Purpose: a lengthwise support under the rear belly of a foam-skinned figure, on its centreline.

Two 6 mm cross hoops pass above it, 115 mm apart, and are welded to it. Measure from the underside of the front hoop; the underside of the rear one is 30 mm higher. The foam's inside, which this piece backs, lies 12 mm below the datum just ahead of the front hoop, 36 mm above it at 155 mm behind, and 68 mm above it at 265 mm behind. The support should reach that last point.

A service hatch ends 15 mm ahead of the front hoop, and no steel may cross it. The load is the foam's own weight, about 10 N at the free end. 20 a year.

The foam's floor climbs at about 16° all the way, so a nearly straight rod is enough. I use a 6 mm S235 rod in two straights, at 14.5° and 17.7°, joined by a bend of 300 mm radius. It lies at most 4 mm off the foam at the front, and presses up to 2 mm into it behind the bend.

The rod starts 7 mm ahead of the front hoop. That leaves room for the weld, and 8 mm to the hatch.

Behind the rear hoop it runs on free for 150 mm. The hoops can twist, so they prop the rod but hardly clamp it, and the 115 mm between them bends too. With 10 N at its tip, and the hoops taken as stiff props, it drops 10 x 150² x (150 + 115) / (3 x 210,000 x 64) = 1.5 mm, so it needs no third hoop.

The ends are plain cuts. The hoops lie on top of the rod, so no notches are needed and each crossing is welded from both sides.

The part in CadQuery (millimetres):

```python
"""Keel, drawn from the side: x runs to the rear, y up, and z = 0 is the figure's centreline.
The front hoop's middle is at x = 175, and its underside, the brief's datum, at y = 584."""

import math

import cadquery as cq

ROD_D = 6
KEEL = [(168, 579, 0), (330, 621, 300), (440, 656, 0)]

front, bend, rear = [cq.Vector(x, y, 0) for x, y, _ in KEEL]
radius = KEEL[1][2]

# the bend's arc meets the two straights this far from their corner
setback = radius * math.tan((bend - front).getAngle(rear - bend) / 2)
arc_start = bend - (bend - front).normalized() * setback
arc_end = bend + (rear - bend).normalized() * setback

line = (
    cq.Workplane("XY")
    .moveTo(front.x, front.y)
    .lineTo(arc_start.x, arc_start.y)
    .tangentArcPoint((arc_end.x, arc_end.y), relative=False)
    .lineTo(rear.x, rear.y)
    .wire()
)

result = (
    cq.Workplane(cq.Plane(origin=front, xDir=(0, 0, 1), normal=bend - front))
    .circle(ROD_D / 2)
    .sweep(line)
)
```
